- A finger turns this to choose one of six light patterns in an ophthalmoscope head.
- Datum: the top of the deck below it, on the axis of a fixed 2 mm upright pin.
- The light beam rises parallel to the pin, 6 mm behind it.
- It carries a 0.2 mm mask plate with six openings, up to 2.6 mm, on a 6 mm radius. The plate must lie 1.3 mm above the deck and be keyed. Two stations also take 3 x 0.5 mm glasses.
- A clear 0.2 mm film, 16.2 mm across, keeps dust off the mask.
- A sprung 2 mm ball, 7.5 mm from the pin and 80 degrees round from the beam, clockwise seen from above, pushes up with 1.5 N; its crown stands 0.55 mm above the deck.
- Overhead, a 4 mm land round the pin lies at 8.8 mm.
- Two posts leave 9.9 mm radius free. The housing's face is 7.8 mm in front of the pin.
- 4 N at the finger at most; 50,000 a year.

The finger needs an edge outside the housing and the posts limit the radius, so the grip band is 19.2 mm across. It stands out about 1.8 mm and has 64 fine grooves. The body is a black ABS cup, 8.6 mm high, with a 1.2 mm floor and 1.1 mm walls, which the grip band thickens to about 1.8 mm.

The mask lies on the floor, round a 4.6 mm hub and over a small pip that keys it. Six 3.2 mm ports let the light through and hold the two glasses from below. The film drops into a rebate at the rim.

Six dimples with 35 degree flanks in the underside, 60 degrees apart, meet the ball. Each lies 20 degrees round from a port, so the two don't run into each other. The ball also lifts the dial, so the hub rubs on the small land overhead, at a short radius where friction takes little torque. The bore is 2.1 mm, for easy running on the pin.

CAD program (CadQuery, mm):

```python
"""Aperture dial. z = 0 is its underside, 0.1 mm above the deck in the middle of its play; the beam is at +y."""

from math import cos, radians, tan
import cadquery as cq

THIN = 1.2
DRAFT = 0.6
BOND = 0.1
CLOSE = 0.05
RIB_DEPTH = 0.25
DIAL_Y = -6
DIAL_H = 8.6
DIAL_D = 19.2
DRUM_D = 17.9
BAND_H = 5.6
DIAL_RIBS = 64
CUP_D, DIAL_HUB_D, PORT_D, STOPS, LID_D = 15.5, 4.6, 3.2, 6, 16.2
MASK_PIP, MASK_PIP_D = (6.3, 0), 1.2
MASK_T = 0.2
PIN_D = 2
BALL_D = 2
NOTCH = 0.45
NOTCH_SLOPE = 35
DETENT_R = 7.5
DETENT_ANGLE = 10
NOTCH_DEPTH = NOTCH + BALL_D / 2 * (1 / cos(radians(NOTCH_SLOPE)) - 1)
NOTCH_HALF = NOTCH_DEPTH / tan(radians(NOTCH_SLOPE))
FILM_T = 0.2


def level(z):
    return cq.Workplane("XY", origin=(0, 0, z))


def fluted(diameter, count):
    """A disc with the vee grooves of a straight-ribbed grip."""
    return (
        cq.Sketch()
        .circle(diameter / 2)
        .parray(diameter / 2, 180 / count, 360, count)
        .regularPolygon(RIB_DEPTH, 4, mode="s")
        .reset()
        .clean()
    )


def stations():
    """Centres of the dial's openings; the first lies in the beam."""
    return level(0).polarArray(-DIAL_Y, 90, 360, STOPS)


band_z = (DIAL_H - BAND_H) / 2
dial = (
    level(DIAL_H / 2)
    .circle(DRUM_D / 2)
    .extrude(DIAL_H / 2, both=True, taper=1)
    .faces("|Z")
    .edges()
    .fillet(0.6)
)
band = level(band_z).placeSketch(fluted(DIAL_D, DIAL_RIBS)).extrude(BAND_H, taper=DRAFT)
dial = dial.union(band)

# inside
dial = dial.cut(level(THIN).circle(CUP_D / 2).extrude(DIAL_H, taper=-1))
# rebate for the lid
dial = dial.cut(level(DIAL_H).circle(LID_D / 2 + CLOSE).extrude(-(FILM_T + BOND)))

dial = dial.union(level(THIN).circle(DIAL_HUB_D / 2).extrude(DIAL_H - THIN, taper=1))
# keys the mask
dial = dial.union(level(THIN).moveTo(*MASK_PIP).circle(MASK_PIP_D / 2).extrude(3 * MASK_T))

dial = dial.cut(level(0).circle(PIN_D / 2 + CLOSE).extrude(DIAL_H))
dial = dial.cut(stations().circle(PORT_D / 2).extrude(DIAL_H))

notch = cq.Solid.makeCone(NOTCH_HALF, NOTCH_HALF / 4, NOTCH_DEPTH * 3 / 4)
dial = dial.cut(
    level(0)
    .polarArray(DETENT_R, DETENT_ANGLE, 360, STOPS)
    .eachpoint(lambda loc: notch.moved(loc))
)

result = dial
```
